Needed: the last intermediate gear of a model servo, where the load is highest before the steel output gear. Measure heights in mm from its lower end.

- Axis: fixed 1.5 mm hardened pin.
- Input from a 12-tooth pinion, module 0.285, shift +0.4, centres 8.55, between 3.6 and 6.9.
- Output to a 42-tooth steel gear, module 0.38, shift -0.4, centres 10.45, between 0 and 3.6. Above its teeth that gear has a 6.5 mm collar.
- Another gear ends at -0.1. A thrust boss of radius 1.6 hangs down to 6.5, and the case's nearest face is at 7.0.
- Pressure angle 20°.
- 0.13 N·m at stall, before the losses of the output mesh. Tooth play here reaches the servo's horn almost directly, so keep it small.

The pinion points down and the wheel lies on top, because the steel gear occupies the lower 3.6 mm. The wheel starts at 4.1, clears that gear by 0.5, and its tips pass the collar with 0.25 to spare.

The centres give 48 teeth on the wheel and 13 on the pinion. At 0.13 N·m the pinion carries 130/2.47 = 53 N. The estimated root stress of 67 MPa, to be tested, rules out plain nylon, so PA6-GF30 is moulded. It also swells less, which lets the wheel's teeth be thinned by only 0.06 of a module.

The 1.55 bore runs 6.4 mm through the whole hub, so the gear tilts little under its two offset loads. The wheel's web is sunk 1.0 mm to even out the wall, and three gates sit on its floor, away from the thrust face. The hub stands 0.3 below the rim and meets the boss there.

The part in FreeCAD (millimetres):

```python
"""Third gear."""

import math

import FreeCAD as App
import Part
from FreeCAD import Vector

DECK_TOP_Z = 21.6
LEAD_IN = 0.3
STAGE_1 = (0.3, 10, 47, 1.0, 0.2)
STAGE_2 = (0.285, 11, 49, 1.3, 0.18)
STAGE_3 = (0.285, 12, 48, 2.6, 0.06)
STAGE_4 = (0.38, 13, 42, 3.6, 0.04)
PRESSURE_ANGLE = 20
SHIFT = 0.4  # pinions plus, wheels minus
PINION_THINNING = 0.04  # of a module
PINION_ADDENDUM = 0.95  # leaves 0.42 of a module at the tips of this pinion
WHEEL_ADDENDUM = 0.8  # keeps the tips out of the pinions' roots; the contact ratio is 1.24 or more
ROOT_ROUND = 0.25  # of a module: the round root ends this far above the root circle, or at the base circle where that is higher, as on the pinion
CASE_GAP = 0.3  # between a wheel and the case
WHEEL_GAP = 0.5  # between wheels that pass over each other: end play takes 0.35 of it at most, and tilt 0.12
LONG_PIN = (1.5, 13)
BORE_PLAY = 0.05  # of each gear on its pin
WEB_R = (2.2, 5.3)
WEB_DEPTH = 1.0
HUB_SINK = 0.3  # the third gear's thrust face lies this far under its rim
FIRST_Z = DECK_TOP_Z + CASE_GAP
SECOND_Z = FIRST_Z + STAGE_1[3] + WHEEL_GAP
OUTPUT_Z = SECOND_Z + STAGE_2[3] + WHEEL_GAP
THIRD_Z = OUTPUT_Z
HUB_TOP_Z = OUTPUT_Z + STAGE_4[3]
THIRD_WHEEL_Z = HUB_TOP_Z + WHEEL_GAP
THIRD_HUB_Z = THIRD_WHEEL_Z + STAGE_3[3] - HUB_SINK


def pinion_tip(stage):
    return stage[0] * (stage[1] / 2 + SHIFT + PINION_ADDENDUM)


def wheel_tip(stage):
    return stage[0] * (stage[2] / 2 - SHIFT + WHEEL_ADDENDUM)


def toothed(z, module, teeth, shift, tip, thinning, phase=0.0):
    """An involute gear's outline at height z, with round roots; a tooth points to +x, turned on by phase pitches."""
    alpha, pitch = math.radians(PRESSURE_ANGLE), module * teeth / 2
    base = pitch * math.cos(alpha)
    root = pitch + module * (shift - 1.25)
    start = max(base, root + ROOT_ROUND * module)
    involute = lambda a: math.tan(a) - a
    half = lambda r: (math.pi / 2 + 2 * shift * math.tan(alpha) - thinning) / teeth + involute(alpha) - involute(math.acos(base / max(r, base)))
    at = lambda r, a: Vector(r * math.cos(a), r * math.sin(a), z)
    step, radii = 2 * math.pi / teeth, (start, (start + tip) / 2, tip)
    edges = []
    for k in range(teeth):
        mid = (k + phase) * step
        rising = [at(r, mid - half(r)) for r in radii]
        falling = [at(r, mid + half(r)) for r in reversed(radii)]
        edges.append(Part.Arc(*rising).toShape())
        edges.append(Part.Arc(rising[-1], at(tip, mid), falling[0]).toShape())
        edges.append(Part.Arc(*falling).toShape())
        edges.append(Part.Arc(falling[-1], at(root, mid + step / 2), at(start, mid + step - half(start))).toShape())
    return Part.Face(Part.Wire(edges))


def pinion(z, stage, mesh=0):
    """A tooth points to the mesh, which lies at that angle from +x."""
    return toothed(z, stage[0], stage[1], SHIFT, pinion_tip(stage), PINION_THINNING, phase=stage[1] * mesh / 360 % 1)


def wheel(z, stage, mesh=180):
    """A gap points to the mesh."""
    return toothed(z, stage[0], stage[2], -SHIFT, wheel_tip(stage), stage[4], phase=(stage[2] * mesh / 360 + 0.5) % 1)


def revolved(*points):
    """A half section (radius, height), turned about z."""
    half = Part.makePolygon([Vector(r, 0, z) for r, z in points + points[:1]])
    return Part.Face(half).revolve(Vector(0, 0, 0), Vector(0, 0, 1), 360)


def gear_bore(d, z0, z1):
    """A gear's bore, with a lead-in at each end."""
    r, c = d / 2, 0.1
    return revolved((0, z0), (r + c, z0), (r, z0 + c), (r, z1 - c), (r + c, z1), (0, z1))


under, hub = THIRD_WHEEL_Z - THIRD_Z, THIRD_HUB_Z - THIRD_Z
face = under + STAGE_3[3]
gear = pinion(0, STAGE_4).extrude(Vector(0, 0, under))
gear = gear.fuse(wheel(under, STAGE_3).extrude(Vector(0, 0, STAGE_3[3])))
gear = gear.cut(revolved((0, hub), (WEB_R[0], hub), (WEB_R[0] + LEAD_IN, face - WEB_DEPTH), (WEB_R[1] - LEAD_IN, face - WEB_DEPTH), (WEB_R[1], face), (0, face)))
gear = gear.cut(gear_bore(LONG_PIN[0] + BORE_PLAY, 0, hub))

result = gear.removeSplitter()
Part.show(result)
```
